Upper half of a 660 V three-pole switch body; 30,000 a year. Datum: middle of the seam, z up, mm.
- Closes a base of 180 x 110. Steel mechanism frame rests at z 19.
- M4 screws at (-80, ±32), (28, ±48); M5 at (±80, ±45). Base has 9 mm collars, 9 high, round all eight.
- Base ribs 1.8 thick, 4.5 high, at x -20.5 and 29.5, part the poles.
- Contact slider, 28 wide, top at z 14.75, slides 21 in x.
- Rubber buffers, 5 x 31, tops at z 9, stop it at both ends; they stand at x -65.25 and 81.35.
- Loose arc plates, tops at z 10.25, must stay down. Their hot gas must leave forward over the terminals.
- Frame: 6.15 holes at (-25, 43), (-25, -23); 3.5 tapping screws at (-52, ±44.5), (2, ±44.5), reaching 8 deep, insulated from live parts.
- Below the frame hang the shaft's 8 mm end at (-25, 22), to z 15.2, with a 16 mm washer and a clip, to z 16.7; 7.5 mm rivet heads at (-48.85, 19.3), (-1.15, 19.3), (-53, -26), (3, -26), to z 17.5; a 5 mm pin end at (-25, -39), to z 17.9.
- An 8 mm crank pin reaches the slider, swinging ±23° at radius 27 about (-25, 22).
- Slider marks visible at (50, 0).
- Auxiliary switch seats on top at (-77.5, 0), 30 x 30, with screws at (-69, ±11).

Arcs burn just below this part and live copper lies under a steel frame, so it is compression moulded in BMC, which insulates and doesn't melt.

- The deck is 4 mm thick, from z 15 to 19. It clears the slider by 0.25 mm.
- Blocks under the deck end 0.2 mm above the arc plates and keep them down.
- Ports behind the plates lead gas into hollows. It leaves through slits of 15 x 1.5 mm at the seam, over the terminals.
- The frame screws end in blind holes 9 mm deep, with 3 mm of BMC below them, so they never reach the live side.
- Two 6 mm pegs locate the frame.
- A curved slot 9 mm wide lets the crank pin through. It is longer than the ±23° swing, so the pin never stops the slider.
- Grooves and sockets overlap the base's ribs and collars, which lengthens the path between poles and to the screws.
- A 20 x 16 mm opening with a rebate below takes a window.

The part in build123d (millimetres):

```python
"""Cover."""

from math import acos, asin, copysign, cos, degrees, radians, sin
from build123d import *

DRAFT, FINE_DRAFT = 1, 0.5
PLAY = 0.25
RUN = 0.15
CUT = Mode.SUBTRACT
SIDES = (-1, 1)
LENGTH, WIDTH, SEAM, HEIGHT, CORNER = 180, 110, 23, 42, 3
PITCH = 50
POLES = [3 + i * PITCH for i in (-1, 0, 1)]
MOUNT_D, MOUNT_HOLES = 6, [(i * 80, j * 45) for i in SIDES for j in SIDES]  # for M5 screws
BODY_SCREWS = [(x, j * y) for x, y in ((-80, 32), (POLES[1] + PITCH / 2, 48)) for j in SIDES]
SCREW_SEAT, MOUNT_SEAT = 37, 38.5
AUX_SEAT, AUX_HOLES, AUX_DEPTH = (-77.5, 0), [(-69, j * 11) for j in SIDES], 7  # for an auxiliary switch
WINDOW_AT = (50, 0)
WINDOW = (20, 16)
WINDOW_RIM = (24, 20)
REBATE = 1.8
TRACK = 6.5
DECK = 38
CONTACT_X = -5.5  # the contacts lie beside their poles, which leaves room for a buffer at the end of the stroke
CONTACTS = [x + CONTACT_X for x in POLES]
CHAMBER_X, CHAMBER_Y, CHAMBER_NOSE = (-15.5, 29.5), 37, 7  # about each contact; the phase wall thickens toward the slider
RIB_T, RIB_END, RIB_H, SPIGOT_D, SPIGOT_H = 1.8, 40, 4.5, 9, 9  # the halves overlap at phase walls and screws
HOLLOW_Y = 46.25
HOLLOW_W = 10.5
CORED = [((30, HOLLOW_W), [(x, j * HOLLOW_Y) for x in POLES for j in SIDES]),
         ((12, HOLLOW_W), [(POLES[0] + PITCH / 2, j * HOLLOW_Y) for j in SIDES]),
         ((5, HOLLOW_W), [(-69, j * HOLLOW_Y) for j in SIDES]),
         ((10, 46), [(-81, 0)])]
BAR_T = 3.5
BAR_Z = SEAM - BAR_T / 2
SLIDER_W = 28
SLIDER_ENDS = (CONTACTS[0] - 10, CONTACTS[2] + 10)
BUFFER = (31, 25.5)
BUFFER_T = 5
OVERRUN = 2
ARC_H = 24
ARC_Y = 27.5
ARC_X = [10.5 + i * 3.5 for i in range(3)]
PORT_W, VENT_W, VENT_H, VENT_X = 9, 15, 1.5, -4.5  # arc gas passes the plates, cools in the cover's hollow and leaves over the palm
AXIS = (-25, 22)
CAM_PLAY = 70
CAM_SWING = 58  # to each side of dead centre; the cam takes the crank along only 12 degrees past that
CRANK_SWING = CAM_SWING - CAM_PLAY / 2
CRANK_R, CAM_R, ANCHOR_R, POST_R = 27, 18, 61, 24
STROKE = 2 * CRANK_R * sin(radians(CRANK_SWING))
PLATE_T = 2
POST_D = 8
EAR_R = 7
POST_ANGLE = CAM_SWING + degrees(acos((CAM_R ** 2 + POST_R ** 2 - (EAR_R + POST_D / 2) ** 2) / (2 * CAM_R * POST_R)))  # where the cam's ear meets them
PEG_D, PEGS = 6, [(0, 21), (0, -45)]  # they locate the frame on the cover
FRAME_SCREWS = [(i * 27, j * 44.5) for i in SIDES for j in SIDES]  # about the middle of the housing
PILOT_L = 9
CRANK_PIN_D = 8
JOURNAL_D = 8
CLIP_Z = HEIGHT - 2.3
SHAFT_END = CLIP_Z - 1.5


def polar(r, angle):
    return r * sin(radians(angle)), -r * cos(radians(angle))


ANCHOR = polar(ANCHOR_R, 0)
POSTS = [polar(POST_R, i * POST_ANGLE) for i in SIDES] + [(i * 28, -48) for i in SIDES]  # the first two stop the cam and the handle
BUFFERS = [(SLIDER_ENDS[0] - PLAY - BUFFER_T / 2, 0), (SLIDER_ENDS[1] + STROKE + PLAY + BUFFER_T / 2, 0)]


def pad(size, z0, z1, at=((0, 0),), r=1.5, taper=DRAFT, mode=Mode.ADD):
    """Round or oblong pads or pockets: full size at z0, drafted toward z1."""
    with BuildSketch(Plane.XY.offset(z0)) as plan:
        with Locations(*at):
            RectangleRounded(*size, r) if isinstance(size, tuple) else Circle(size / 2)
    extrude(plan.sketch, z1 - z0, taper=taper, mode=mode)


def hole(d, z0, z1, at=((0, 0),)):
    pad(d, z0, z1, at, taper=0, mode=CUT)


def outline(*corners, mode=Mode.ADD):
    """A polygon in the open sketch; a corner's third number is its radius."""
    with BuildSketch() as shape:
        Polygon(*[c[:2] for c in corners], align=None)
        for x, y, r in (c for c in corners if len(c) == 3):
            fillet(shape.vertices().sort_by_distance((x, y, 0))[0], r)
    face = shape.face()
    add(face if face.normal_at().Z > 0 else -face, mode=mode)


def crank_slot(mode):
    """The crank pin swings clear in it: the buffers stop the flying slider, which spares the pin."""
    swing = degrees(asin((STROKE / 2 + OVERRUN) / CRANK_R))
    SlotArc(Edge.make_circle(CRANK_R, start_angle=270 - swing, end_angle=270 + swing), CRANK_PIN_D + 1, mode=mode)


def chambers(z0, chamber_z, track_z, buffer_z):
    """Contact chambers, the slider's track and the buffers' slots, alike in base and cover"""
    left, right = CHAMBER_X
    half = [(right, CHAMBER_Y), (left, CHAMBER_Y), (left, 25), (left + CHAMBER_NOSE, 16)]
    with BuildSketch(Plane.XY.offset(z0)) as plan:
        with Locations(*[(x, 0) for x in CONTACTS]):
            outline(*[(x, j * y, 1.5) for j in SIDES for x, y in half[::j]])
    extrude(plan.sketch, chamber_z - z0, taper=DRAFT, mode=CUT)
    start, end = SLIDER_ENDS[0] - OVERRUN, SLIDER_ENDS[1] + STROKE + OVERRUN
    pad((end - start, SLIDER_W + 2 * PLAY), z0, track_z, [((start + end) / 2, 0)], r=1, mode=CUT)
    pad((BUFFER_T + 2 * RUN, BUFFER[0] + 2 * RUN), z0, buffer_z, BUFFERS, r=0.3, taper=FINE_DRAFT, mode=CUT)


def arc_block(z0, z1, front):
    """A block across each set of arc plates, from y = front back to the chamber's wall"""
    back = CHAMBER_Y + 2.5
    pad((14, back - front), z0, z1, [(x + ARC_X[1], j * (front + back) / 2) for x in CONTACTS for j in SIDES])


def phase_ribs(z0, play, mode):
    """Ribs on the base's phase walls or, with play, their grooves in the cover, which run out into the track"""
    start = SLIDER_W / 2 + PLAY + 0.1 - 5 * play
    places = [(x + (sum(CHAMBER_X) + PITCH) / 2, j * (start + RIB_END + play) / 2) for x in CONTACTS[:2] for j in SIDES]
    pad((RIB_T + 2 * play, RIB_END + play - start), z0, z0 + RIB_H + play, places, r=0.5, mode=mode)


def vents(mode):
    """Slits over the palms, away from the back plate"""
    pad((VENT_W, 8), 0, VENT_H, [(x + VENT_X, j * (WIDTH / 2 - 1.5)) for x in POLES for j in SIDES], r=0.5, mode=mode)


PILOTS = [(AXIS[0] + x, y) for x, y in FRAME_SCREWS]

top, deck, plates = HEIGHT - SEAM, DECK - SEAM, BAR_Z + ARC_H / 2 + 0.2 - SEAM
with BuildPart() as cover:
    pad((LENGTH, WIDTH), 0, top, r=CORNER)
    fillet(cover.edges().group_by(Axis.Z)[-1], 0.8)
    chambers(0, deck, deck, TRACK + BUFFER[1] + 0.2 - SEAM)
    arc_block(deck + 1, plates, ARC_Y - 10)
    for size, places in CORED:
        pad(size, 0, deck, places, mode=CUT)
    pad((PORT_W, 8), 0, plates, [(x + ARC_X[1], j * (CHAMBER_Y + 2)) for x in CONTACTS for j in SIDES], r=0.5, mode=CUT)
    vents(CUT)
    phase_ribs(0, 0.2, CUT)
    pad(SPIGOT_D + 2 * RUN, 0, SPIGOT_H + 0.3, BODY_SCREWS + MOUNT_HOLES, taper=FINE_DRAFT, mode=CUT)
    pad(12, top, MOUNT_SEAT - SEAM, MOUNT_HOLES, mode=CUT)
    pad(11, top, SCREW_SEAT - SEAM, BODY_SCREWS, mode=CUT)
    for notch, places in (((8, 16.5), MOUNT_HOLES), ((5, 8), BODY_SCREWS[2:])):  # the counterbores open to the edge
        pad(notch, top, top - 1.5, [(x, copysign(WIDTH / 2, y)) for x, y in places], r=0.5, mode=CUT)
    pad((30, 30), top, top - 0.3, [AUX_SEAT], r=0.5, mode=CUT)
    hole(3.5, top, top - AUX_DEPTH, AUX_HOLES)
    hole(4.5, 0, top, BODY_SCREWS)
    pad(MOUNT_D, 0, top, MOUNT_HOLES, taper=FINE_DRAFT, mode=CUT)
    pad(WINDOW, deck, top, [WINDOW_AT], r=0.5, taper=0, mode=CUT)
    pad(WINDOW_RIM, deck, deck + REBATE, [WINDOW_AT], mode=CUT)
    # Under the housing: room for shaft end, rivet heads and crank pin; pegs and blind screw bosses
    pad((22, 18), deck + 1, deck - 4, [(AXIS[0], AXIS[1] + 1.5)])
    pad(17, top, CLIP_Z - SEAM - 0.3, [AXIS], mode=CUT)
    pad(JOURNAL_D + 2, top, SHAFT_END - SEAM - 0.6, [AXIS], mode=CUT)
    pad(8.5, top, top - 1.8, [(AXIS[0] + x, AXIS[1] + y) for x, y in [*POSTS, ANCHOR]], mode=CUT)
    pad(PEG_D, top, top + PLATE_T - 0.2, [(AXIS[0] + x, AXIS[1] + y) for x, y in PEGS])
    pad(9, deck + 1, top - PILOT_L - 3, PILOTS)
    hole(3, top, top - PILOT_L, PILOTS)
    with BuildSketch(Location((*AXIS, deck))):
        crank_slot(Mode.ADD)
    extrude(amount=top - deck, mode=CUT)

result = cover.part
```
